A sports-car wing stands on two struts behind a robot car's cell holder. Design the strut; 4,000 are needed a year.

Measure from the front deck screw, at the deck's top face; x runs backward, z up.
- Deck, 3 thick: M3 screws from below at x = 0 and 38, and a tab hole 10.4 by 5.5 at x = 19.
- Wing, 3 thick: one M3 screw from above. Its underside at the screw is at x = 53, z = 23.8. It slopes 12 degrees, rear edge up, and reaches 6.5 ahead of the screw and 13.5 behind it along the slope.
- Room across the car: the rail's screw heads end 5 mm inside the strut's mid-plane, and the wheel starts 23 mm outside it.
- Children will pick the car up by its wing: 12 N, shared by two struts. The car's weight acts about 120 mm ahead of the wing's screw.

Screws only, no glue. Dry indoor use.

Lifting the car costs the strut's foot little. If a child holds the car level, 6 N acts 120 - 15 = 105 mm ahead of the rear deck screw, on a section 13.5 high and 5 thick: 630 / 152 = 4.1 MPa. What sets the thickness is the nuts, so I laser-cut the strut from 5 mm acrylic with three T-slots for M3.

The foot is 61 mm long, enough to pass both deck screws, with a 10 mm tab between them that keeps the strut from turning. Over the front screw it is 11.5 high, which leaves 6 mm above the slot. From there it rises and leans back to the wing.

The seat slopes at 12 degrees and is 18 mm long: 6 ahead of the screw and 12 behind. The wing's longer side is thus backed up. From the seat's rear end the back edge drops 10 mm straight down and only then slants to the foot. If it slanted in right from the seat, it would leave only 2.5 mm behind the nut's pocket. That is too weak: with the car held level, the seat's rear end takes 6 x 120 / 12 = 60 N, 8.4 mm from this neck, and 504 / 5.2 = 97 MPa breaks acrylic, which bears about 70. The drop leaves 7 mm at the slot's end, 9.3 mm from the load, and 558 / 41 = 14 MPa. The wing's T-slot is cut square to the slope, so its screw head sits flat.

CAD program (build123d, mm):

```python
"""Wing strut. Drawn flat: x points forward, y is the height above the ground; the brief's datum lies at (-75, 69.5)."""

import math
from build123d import *

SHEET = 3                         # plates that lie flat
UPRIGHT = 5                       # plates that stand and trap nuts
FLOOR_Z = 25                      # the floor plate's underside, above the ground
FLOOR_TOP = FLOOR_Z + SHEET
GRILLE_H = 38.5
DECK_Z = FLOOR_TOP + GRILLE_H
DECK_TOP = DECK_Z + SHEET
NUT_AF, NUT_H = 5.5, 2.4
NUT_SEAT = 2.1                    # from the plate's edge to the nut
NUT_POCKET = (NUT_AF + 0.3, NUT_H + 0.3)
T_SLOT, T_SLOT_R = (3.2, 5.5), 0.4
STRUT_SCREW_X = (-75, -113)
STRUT_TAB_X, STRUT_TAB = sum(STRUT_SCREW_X) / 2, 10                          # tab
STRUT_FRONT = [(-63, DECK_TOP), (-74, 81), (-100, 81), (-112, 88.5), (-118.5, 88.5)]
STRUT_BACK = [(-124, 75), (-124, DECK_TOP)]
STRUT_SEAT = (6, -12)                              # along the wing's chord, from its screw; longer behind the nut
STRUT_DROP = 10                                    # straight down from the seat's rear end, so that no thin neck is left behind the nut
WING_AT, WING_TILT = (-128, 93.3), 12              # its underside at the screws


def round_corners(sketch, points, radius):
    fillet([v for v in sketch.vertices() if any(math.dist((abs(v.X), abs(v.Y)), (abs(x), abs(y))) < 0.01 for x, y in points)], radius)


def t_slot():
    """Slot and nut pocket in an upright; the screw enters at the origin and runs toward -y."""
    with BuildSketch(mode=Mode.PRIVATE) as slot:
        Rectangle(*T_SLOT, align=(Align.CENTER, Align.MAX))
        with Locations((0, -NUT_SEAT)):
            Rectangle(*NUT_POCKET, align=(Align.CENTER, Align.MAX))
        fillet(slot.vertices().group_by(Axis.Y)[0], T_SLOT_R)
        round_corners(slot, [(NUT_POCKET[0] / 2, NUT_SEAT + NUT_POCKET[1])], T_SLOT_R)
    return slot.sketch


tilt = math.radians(WING_TILT)
seat = [(WING_AT[0] + u * math.cos(tilt), WING_AT[1] - u * math.sin(tilt)) for u in STRUT_SEAT]
with BuildPart() as plate:
    with BuildSketch() as outline:
        Polygon(*STRUT_FRONT, *seat, (seat[1][0], seat[1][1] - STRUT_DROP), *STRUT_BACK, align=None)
        round_corners(outline, STRUT_BACK[1:], 2)
        with Locations((STRUT_TAB_X, DECK_Z + SHEET / 2)):
            Rectangle(STRUT_TAB, SHEET)
        with Locations(Location(WING_AT, -WING_TILT), *[Location((x, DECK_TOP), 180) for x in STRUT_SCREW_X]):
            add(t_slot(), mode=Mode.SUBTRACT)
    extrude(amount=UPRIGHT)

result = plate.part
```
